A floor robot's left side brush is turned by a small gear train, which this open-topped case holds and fixes in the chassis. From the brush's axis in mm, the two gear pins, 2 × 12, start 22.5 and 21.2 above the floor, their gears 26.7 and 23.2, at (−23.1, −6.7) and (−12.7, −12.7), the motor's axis is at (−19.6, 4.2), and the output gear, 29.6 across, turns on the axis itself in a 6 × 9 × 4 bush; the lid closes the case 33.1 above the floor and is held at (−25, −21) and (18, 8). The chassis offers a 28 mm hole on the axis and a seat 21 above the floor, with a screw at (−6, 26) that also passes up into a 5.8 mm post of the top shell, which ends at 26. Close beside the case, at (2, −22), a chassis post rises to 33.1, 5.8 mm across at its top and 6.1 mm at the height of the seat; the lid is screwed to it too. Torque peaks at 0.08 N m, hair and grit lie below, and 60,000 are needed a year.

The two gear pins and the output shaft must keep their distances, so floor, pin seats and bush seat all belong to one ABS moulding, parted at the underside of its floor.

The wall is 1.8 mm thick and follows the gears like a belt, about 0.6 mm clear of the output gear. A tapered nose, 27.4 mm across at its root, drops into the chassis hole and centres the drive. The screw, and the lid's in the chassis post across the axis, then mainly stop it turning: even for the first alone, 0.08 N m at 26.7 mm is 3 N.

At its foot the wall clears that post by only 0.15 mm, less than the nose's play of 0.3 mm in its hole, so the two can touch before the nose centres the case. The wall must get a hollow 7 mm across round the post's axis, over its full height: that makes the gap over 0.4 mm and leaves at least 1.3 mm of wall.

The bush is pressed in from above onto a ledge 1.3 mm thick. Posts round the pins hold the gears at their heights. The second pin reaches almost through the floor, so a small pad underneath restores 1.1 mm of material below it.

The ear at the screw rises into a 9.2 mm cup with a tapered mouth. The top shell's post finds its place in it, and one screw clamps chassis, case and shell.

The model, in OpenSCAD:

```openscad
// Left brush case.

$fn = 96;

EPS = 0.01;
THIN = 1.6;
DRAFT = 0.6;
// thread-forming screws
BIG_CLEAR = 3.2;
BIG_BOSS = 5.8;
SMALL_PILOT = 1.7;
SMALL_BOSS = 4.8;
POST_Z = 26;
DISH_Z = 17.4;
BRUSH_STAGES = [[0.5, 12, 34], [0.5, 12, 36], [0.6, 12, 48]];  // module, pinion, wheel
SHIFT = 0.35;
PIN_D = 2;
END_PLAY = 0.2;
BRUSH_PIN_ZS = [22.5, 21.2];
GEAR_LEVELS = [[0.6, 3.1, 6.4], [3.6, 6.1, 9.9]];  // down from the lid's underside: wheel, pinion, end
BRUSH_AT = [89, -89];
BRUSH_HOLE_D = 28;
DISH_SCREW = [83, -63];
BRUSH_CASE_Z = 21;
BRUSH_LID_Z = 33.1;
BRUSH_BUSH = [6, 9, 4];  // bore, diameter, length
BRUSH_LID_SCREWS = [[-25, -21], [18, 8]];

function step(start, length, angle) = start + length * [cos(angle), sin(angle)];
function toward(a, b, length) = a + length * (b - a) / norm(b - a);
function centres(stage) = stage[0] * (stage[1] + stage[2]) / 2;
function tip_radius(stage) = stage[0] * (stage[2] / 2 + 1 - SHIFT);

// Motor, two gear pins and output of the left brush, from the brush's axis.
output = [0, 0];
second = step(output, centres(BRUSH_STAGES[2]), 225);
first = step(second, centres(BRUSH_STAGES[1]), 150);
motor = step(first, centres(BRUSH_STAGES[0]), 72);
GEAR_PINS = [first, second];

DISH_EAR = DISH_SCREW - BRUSH_AT;

floor_z = BRUSH_CASE_Z + 1.8;
nose = DISH_Z + 0.2;

// A round post, or the core of a hole, from one level to another; its wall leans in
// by the taper on the way. It can begin earlier by "over", on the same slope.
module pin(at, d, start, end, taper = 0, over = 0) {
    way = end > start ? 1 : -1;
    from = start - way * over;
    r_from = d / 2 + over * tan(taper);
    r_end = d / 2 - abs(end - start) * tan(taper);
    translate([at[0], at[1], min(from, end)])
        cylinder(h = abs(end - from),
                 r1 = way > 0 ? r_from : r_end,
                 r2 = way > 0 ? r_end : r_from);
}

// A bar with round ends about a and b.
module slot(a, b, width, start, end, taper = DRAFT) {
    hull()
        for (at = [a, b])
            pin(at, width, start, end, taper);
}

// Round the gears of the left brush
module brush_case_outline(start, end, by = 0, over = 0) {
    room = [for (stage = BRUSH_STAGES) tip_radius(stage) + 2.5];
    hull() {
        pin(output, 2 * (room[2] + by), start, end, DRAFT, over);
        pin(motor, 2 * (13.2 + by), start, end, DRAFT, over);
        pin(first, 2 * (room[0] + by), start, end, DRAFT, over);
        pin(second, 2 * (room[1] + by), start, end, DRAFT, over);
    }
}

module brush_lugs(d) {
    targets = [second, output];
    for (i = [0, 1]) {
        at = BRUSH_LID_SCREWS[i];
        slot(at, toward(at, targets[i], 3), d, BRUSH_CASE_Z, BRUSH_LID_Z);
    }
}

// A press seat for a bush, with a chamfer at its mouth.
module bush_seat(at, bush, face) {
    d = bush[1];
    pin(at, d - 0.08, face - bush[2], face, -DRAFT);
    pin(at, d + 2 * 0.3, face, face - 0.4, 45);
}

// A gear's pin is shut in between this seat and another in the lid.
module pin_seat(at, floor_level, mouth) {
    pin(at, PIN_D + 0.02, floor_level, mouth, -DRAFT);
}

module shell() {
    difference() {
        union() {
            brush_case_outline(BRUSH_CASE_Z, BRUSH_LID_Z);
            brush_lugs(SMALL_BOSS);
            slot(DISH_EAR, toward(DISH_EAR, output, 12), BIG_BOSS + 1, BRUSH_CASE_Z, floor_z, 0);
            pin(DISH_EAR, 9.2, BRUSH_CASE_Z, POST_Z + 1, DRAFT);  // a front post of the top shell stands in it
            pin(output, BRUSH_HOLE_D - 0.6, BRUSH_CASE_Z, nose, 3, EPS);  // locates the drive in the chassis' hole
        }
        brush_case_outline(BRUSH_LID_Z, floor_z, -1.8, EPS);
        difference() {
            pin(output, BRUSH_HOLE_D - 4.4, floor_z, nose + THIN, 3, EPS);
            pin(output, BRUSH_BUSH[1] + 3.2, floor_z, nose + THIN - EPS, -3, 2 * EPS);
        }
    }
}

module left_brush_case() {
    difference() {
        union() {
            shell();
            for (i = [0, 1])
                pin(GEAR_PINS[i], 4.2, BRUSH_LID_Z - GEAR_LEVELS[i][2] - END_PLAY, floor_z - EPS, -DRAFT);
            pin(second, 4.2, BRUSH_CASE_Z, BRUSH_CASE_Z - 0.9, 0, EPS);
        }
        bush_seat(output, BRUSH_BUSH, floor_z + 0.1);
        pin(output, BRUSH_BUSH[1] - 2.4, nose, floor_z, 0, EPS);
        for (i = [0, 1])
            pin_seat(GEAR_PINS[i], BRUSH_PIN_ZS[i], BRUSH_LID_Z);
        // the tapered cores of holes in which thread-forming screws bite
        for (at = BRUSH_LID_SCREWS)
            pin(at, SMALL_PILOT + 0.1, BRUSH_LID_Z, floor_z, DRAFT, EPS);
        pin(DISH_EAR, BIG_CLEAR, BRUSH_CASE_Z, POST_Z + EPS, 0, EPS);
        pin(DISH_EAR, BIG_BOSS + 0.8, POST_Z + 1, POST_Z, 15, EPS);
    }
}

left_brush_case();
```
